- Job: close the hips of a toy robot from behind and trap both legs. 200,000 a year, used indoors.
- Datum: seam y = 0 (rear positive), centre x = 0, floor z = 0; mm.
- Front half: pegs 2.2 dia x 3 long at x ±12.6, z 42; a 2 mm screw from behind at x 0, z 16.2, threaded into the front half.
- Legs: spigots enter flat side faces at x ±16.5, z 17.5 to 27.5, from the seam to y 6. Behind each face a lug reaches 3 further back and bears at x ±15. Motor wires come in through the spigots.
- Thighs stand outside those faces and reach up to z 45.2.
- Torso: its floor is 1.5 thick, underside z 51.7, with a single opening across x ±19.1, from the seam to y 9.1. This piece must hook over it. Under the floor a rail 5 wide, at x 0 from y 9.4 to 22, bears on this piece's rim.
- A 90 N pull outward on a leg; half comes on this piece.

The spigots must drop in from the seam, so their openings are notches open at the front edge. The whole piece then draws along y from a two-plate tool. It is ABS, 1.5 mm thick, which puts the wall's inner face at x ±15, where the lugs bear.

Seen from behind it is a narrow body with an arch over each thigh at z 46.6, 1.4 mm above the thigh. The arches' outer edges are rounded 1.8 mm.

Two hooks rise from webs at x ±17.4, pass the torso's opening and turn outward to ±21.1. A small rib under each tip is crushed on the floor and takes out the play.

The screw sits in a 4.2 mm well inside a 6.4 mm tube, with 1.5 mm under its head. The peg sockets are 2.3 mm for the first 2.6 mm, then taper so that the core pulls free. A shallow groove and a dimple decorate the outside.

The part in CadQuery (millimetres):

```python
"""Pelvis rear."""

import math
import cadquery as cq

WALL = 1.5
DRAFT = 0.7
PLAY = 0.1
SNUG, RIB_T = 0.02, 1  # interference of a crush rib or pad, and the thickness of a rib
FAR = 45  # a reach that passes any wall
SHANK_D = 2.2
BOSS_D, TUBE_D, WELL_D, SEAT = 4.1, 6.4, 4.2, 1.5  # the boss round a peg's socket, the tube round the screw's well, the well and its floor
PEG_D, PEG_L = 2.2, 3
WAIST_Z = 51.7
PELVIS = (  # z, half width, depth of the rear
    (11, 20.5, 8), (14, 22.3, 15), (19, 23.4, 19), (28, 24, 21), (38, 24, 21.5), (46, 23.6, 21.6), (54, 24.3, 21.6))
PELVIS_REAR_FULL = 2.1
CROTCH_X, CROTCH_Z, ARCH_Z, CROTCH_R, ARCH_R, ARCH_EDGE_R = 16.5, 12, 46.6, 5, 6, 1.8
DIMPLE_W, DIMPLE_TOP, DIMPLE_DEEP = 13, 29, 0.45
BORDER_W, BORDER_GROOVE, BORDER_DEEP, BORDER_END = 2.4, 0.7, 0.3, 19  # a groove sets off the border of each arch
HOOK_X, HOOK_L, HOOK_FLANGE = 17.4, 18, 2.2  # hooks that stand in the torso's floor
PELVIS_SCREW_Z, PELVIS_PEG = 16.2, (12.6, 42)
PELVIS_CORED = 16.5  # depth of the pegs' sockets from the seam
HIP_Y = 6
HIP_Z = (17.5, 27.5)
LEAN = math.tan(math.radians(DRAFT))


def bisect(keys, key):
    """The place of a key among rising keys, after any equal ones."""
    low, high = 0, len(keys)
    while low < high:
        middle = (low + high) // 2
        if key < keys[middle]:
            high = middle
        else:
            low = middle + 1
    return low


def smooth(rows, count):
    """Rows at even steps on smooth curves through the given ones."""
    steps = [math.hypot(b[0] - a[0], max(abs(v - u) for u, v in zip(a[1:5], b[1:5]))) for a, b in zip(rows, rows[1:])]
    rates = [[(v - u) / h for u, v in zip(a, b)] for a, b, h in zip(rows, rows[1:], steps)]
    slopes = [rates[0], *([(p * k + q * h) / (h + k) for p, q in zip(a, b)] for a, b, h, k in zip(rates, rates[1:], steps, steps[1:])), rates[-1]]
    run, out = [0], []
    for step in steps:
        run.append(run[-1] + step)
    for i in range(count):
        along = i * run[-1] / (count - 1)
        k = min(bisect(run, along), len(steps)) - 1
        t, h = (along - run[k]) / steps[k], steps[k]
        out.append([(1 + 2 * t) * (1 - t) ** 2 * a + t * (1 - t) ** 2 * h * p + t * t * (3 - 2 * t) * b + t * t * (t - 1) * h * q
                    for a, b, p, q in zip(rows[k], rows[k + 1], slopes[k], slopes[k + 1])])
    return out


def ring(z, x0, x1, y0, y1, full, start, count):
    """Points round a level section, from the angle start."""
    turns = [math.radians(start + 360 * k / count) for k in range(count)]
    reach = [(abs(math.cos(t)) ** full + abs(math.sin(t)) ** full) ** (-1 / full) for t in turns]
    return [cq.Vector((x0 + x1 + (x1 - x0) * r * math.cos(t)) / 2, (y0 + y1 + (y1 - y0) * r * math.sin(t)) / 2, z) for t, r in zip(turns, reach)]


def hull(rows, inset, start, levels=12, around=24, fine=60):
    """A loft through level sections (z, x0, x1, y0, y1, fullness), sunk by inset square to its surface; a negative inset raises it."""
    grid = [ring(*row, start, around) for row in smooth(rows, fine + 1)]
    normal = lambda i, j: (grid[i][(j + 1) % around] - grid[i][j - 1]).cross(grid[min(i + 1, fine)][j] - grid[max(i - 1, 0)][j]).normalized()
    lines = [[grid[i][j] - normal(i, j) * inset for i in range(fine + 1)] for j in range(around)]
    heights = [[p.z for p in line] for line in lines]
    mean = [sum(z) / around for z in zip(*heights)]

    def between(values, keys, key):
        k = min(max(bisect(keys, key), 1), fine)
        return values[k - 1] + (values[k] - values[k - 1]) * ((key - keys[k - 1]) / (keys[k] - keys[k - 1]))

    first = between(range(fine + 1), mean, max(rows[0][0] + inset, *(h[0] for h in heights)))
    last = between(range(fine + 1), mean, min(rows[-1][0] - inset, *(h[-1] for h in heights)))
    zs = [between(mean, range(fine + 1), first + (last - first) * k / (levels - 1)) for k in range(levels)]
    sections = []
    for z in zs:
        points = [between(line, h, z) for line, h in zip(lines, heights)]
        edge = cq.Edge.makeSpline(points, periodic=True, parameters=list(range(around + 1)))
        sections.append(cq.Wire.assembleEdges([edge]))
    return cq.Solid.makeLoft(sections)


def rearward(y=0):
    """A workplane across the pelvis that faces the rear, with z upward."""
    return cq.Workplane(cq.Plane((0, y, 0), (-1, 0, 0), (0, 1, 0)))


def pair(place):
    return [place, (-place[0], place[1])]


def post(at, d, start, end, angle=DRAFT):
    """A round boss or hole, d across at start."""
    length = end - start
    base, way = cq.Vector(at[0], start, at[1]), cq.Vector(0, 1, 0)
    if angle:
        solid = cq.Solid.makeCone(d / 2, d / 2 + length * math.tan(math.radians(angle)), length, base, way)
    else:
        solid = cq.Solid.makeCylinder(d / 2, length, base, way)
    return cq.Workplane(obj=solid)


def hips(inset):
    return hull(tuple((z, -x, x, -rear, rear, PELVIS_REAR_FULL) for z, x, rear in PELVIS), inset, -90)


def arches(inset, top, start=0, angle=DRAFT):
    """The pelvis seen from the front, run rearward."""
    x, foot, arch = CROTCH_X - inset, CROTCH_Z + inset, ARCH_Z + inset
    length = FAR - 10 - start
    low, high = 25, 36  # the crotch and the waist overlap between these heights
    thigh = cq.Sketch().rect(FAR, FAR).vertices().fillet(ARCH_R + inset)
    thighs = (
        rearward(start)
        .pushPoints(pair((x + FAR / 2, arch - FAR / 2)))
        .placeSketch(thigh)
        .extrude(length, taper=-angle)
    )
    waist = (
        rearward(start)
        .moveTo(0, (low + top) / 2)
        .rect(2 * FAR, top - low)
        .extrude(length, taper=angle)
        .cut(thighs)
    )
    outline = cq.Sketch().rect(2 * x, high - foot).vertices("<Y").fillet(CROTCH_R - inset)
    crotch = (
        rearward(start)
        .pushPoints([(0, (foot + high) / 2)])
        .placeSketch(outline)
        .extrude(length, taper=angle)
    )
    return waist.union(crotch)


def border_groove():
    below = cq.Workplane("XY").box(4 * FAR, 4 * FAR, FAR).translate((0, 0, BORDER_END - FAR / 2))
    return (
        arches(BORDER_W, WAIST_Z, -1, 0)
        .cut(arches(BORDER_W + BORDER_GROOVE, WAIST_Z + 1, -1, 0))
        .cut(below)
        .cut(cq.Workplane(obj=hips(BORDER_DEEP)))
    )


def pelvis_form(inset, top=WAIST_Z - PLAY):
    """Half of the pelvis: a tub with an arch over each thigh."""
    arch = ARCH_Z + inset
    form = arches(inset, top).intersect(cq.Workplane(obj=hips(inset)))
    if not inset:
        skin = max(form.faces("%BSPLINE").vals(), key=lambda f: f.Area())
        edges = [e for e in skin.Edges() if e.positionAt(0.5).z < arch + 0.5 and abs(e.positionAt(0.5).y) > 0.1]
        form = form.newObject(edges).fillet(ARCH_EDGE_R)
    return form


def hip_notches():
    z0, z1 = HIP_Z[0] - LEAN, HIP_Z[1] + LEAN
    return (
        rearward(-1)
        .pushPoints(pair((CROTCH_X - WALL / 2, (z0 + z1) / 2)))
        .rect(WALL + 2, z1 - z0)
        .extrude(HIP_Y + PLAY + 1, taper=DRAFT)
    )


def make_hook():
    floor = WAIST_Z + WALL + PLAY + 0.05
    tip, grip = HOOK_X + WALL + HOOK_FLANGE, WAIST_Z + WALL - SNUG  # a crush rib under the hook's tip draws the torso down on its rails
    middle = floor + WALL / 2
    lead = 0.2 * (middle - grip) / (floor - grip)  # the rib's sloped side, carried on into the flange
    stem = [(HOOK_X, WAIST_Z - 1), (HOOK_X + WALL, WAIST_Z - 1), (HOOK_X + WALL, middle), (HOOK_X, middle)]
    flange = [(HOOK_X, floor), (tip, floor), (tip, floor + WALL), (HOOK_X, floor + WALL)]
    rib = [(tip - RIB_T - lead, middle), (tip - RIB_T, grip), (tip, grip), (tip, middle)]
    stem, flange, rib = (
        rearward().polyline(outline).close().extrude(HOOK_L / 2, taper=DRAFT) for outline in (stem, flange, rib)
    )
    return flange.union(stem).union(rib)


def pelvis_half(inner):
    half = pelvis_form(0).cut(pelvis_form(WALL, WAIST_Z + 1))

    spread = 28 * math.tan(math.radians(0.55))
    web = (
        cq.Workplane("XY", origin=(0, 0, ARCH_Z - 4))
        .polyline([(HOOK_X, 0), (HOOK_X + WALL - 0.1, 0), (HOOK_X + WALL - 0.1 + spread, 28), (HOOK_X - spread, 28)])
        .close()
        .extrude(WAIST_Z + 1 - (ARCH_Z - 4))
    )
    posts = (
        rearward()
        .pushPoints(pair((PELVIS_PEG[0] * 1.15, PELVIS_PEG[1])))
        .slot2D(PELVIS_PEG[0] * 0.3 + BOSS_D, BOSS_D)
        .extrude(30, taper=-0.55)
    )
    inside = inner.union(posts).union(web).union(web.mirror("YZ")).intersect(pelvis_form(WALL / 2))
    half = half.union(inside)

    hook = make_hook()
    half = half.union(hook).union(hook.mirror("YZ"))
    half = half.cut(hip_notches()).cut(border_groove())

    # the arched dimple
    reach = DIMPLE_TOP - DIMPLE_W / 2
    dimple = (
        rearward(14)
        .pushPoints([(0, reach / 2)])
        .slot2D(reach + DIMPLE_W, DIMPLE_W, 90)
        .extrude(18, taper=-3)
        .cut(cq.Workplane(obj=hips(DIMPLE_DEEP)))
    )
    return half.cut(dimple)


def make_pelvis_rear():
    at = (0, PELVIS_SCREW_Z)
    rear = pelvis_half(post(at, TUBE_D, 0, 24))
    # the screw's well and the hole for its shank
    rear = rear.cut(post(at, WELL_D, SEAT, FAR, 0.55)).cut(post(at, SHANK_D, -1, 2 * SEAT, 0))
    # the holes that locate the pegs; behind the fit they are cored on with draft
    for place in pair(PELVIS_PEG):
        rear = rear.cut(post(place, PEG_D + PLAY, -1, PEG_L - 0.4, 0))
        rear = rear.cut(post(place, PEG_D + PLAY, PEG_L - 0.4, PELVIS_CORED, -1))
    return rear


result = make_pelvis_rear()
```
